Passengers lean, and sometimes sit, on a wooden ledge 34 thick. Under it we need a lengthwise member that carries the ledge between its uprights.

The uprights are 27 square and stand in two rows, 27 apart face to face; your part lies between the rows, glued to them. Measured along it from the middle of the first upright, one row has uprights at 0 and 648, the other at 0 and 594. The ledge rests on top. Below there is free space.

At 0, a 5 × 50 wood screw comes through the upright of the first row, 17 below the ledge, and must draw the joint tight.

Take one person of 75 kg, 740 N, at mid-span. Outdoor use, 24 a year, made by a joiner.

A plain bar does this, sawn from planed maple, the stock that the joiner can match to the uprights. Its width is the 27 between the rows, so both sides glue face to face. The length is 675: it runs half an upright past the middles at 0 and 648, and so ends flush.

The height is free, and I make it 34, the same as the ledge. Without any help from the ledge, 740 N over 648 gives 120 N m, on 27 × 34²/6 = 5,202 mm³: 23 MPa, against about 100 for maple. It sags just under 4 mm, and less once it is glued to the ledge.

A pilot hole of 3.5, 24 deep, at mid-height takes the screw's point. Without it, a screw so near the end could split hard maple.

CAD program (FreeCAD, mm):

```python
"""Arm bearer."""

import FreeCAD as App
import Part
from FreeCAD import Vector

SLAT = 27
LEDGE = 34
LEDGE_BEARER = 25              # layers long
POST_SCREW = (5, 50, 3.5)      # it draws the post against bearer or ledge: diameter, length, pilot
PILOT_L = POST_SCREW[1] - SLAT + 1


def drill(part, points, way, d, depth):
    """Holes into the part, from points on its skin."""
    return part.cut([Part.makeCylinder(d / 2, depth, Vector(*p), Vector(*way)) for p in points])


def layer_bar(layers, height):
    """A lying bar along y; its origin lies under the middle of its first layer."""
    return Part.makeBox(SLAT, layers * SLAT, height, Vector(-SLAT / 2, -SLAT / 2, 0))


def make_ledge_bearer():
    return layer_bar(LEDGE_BEARER, LEDGE)


bearer = make_ledge_bearer()
bearer = drill(bearer, [(-SLAT / 2, 0, LEDGE / 2)], (1, 0, 0), POST_SCREW[2], PILOT_L)

result = bearer
Part.show(result)
```
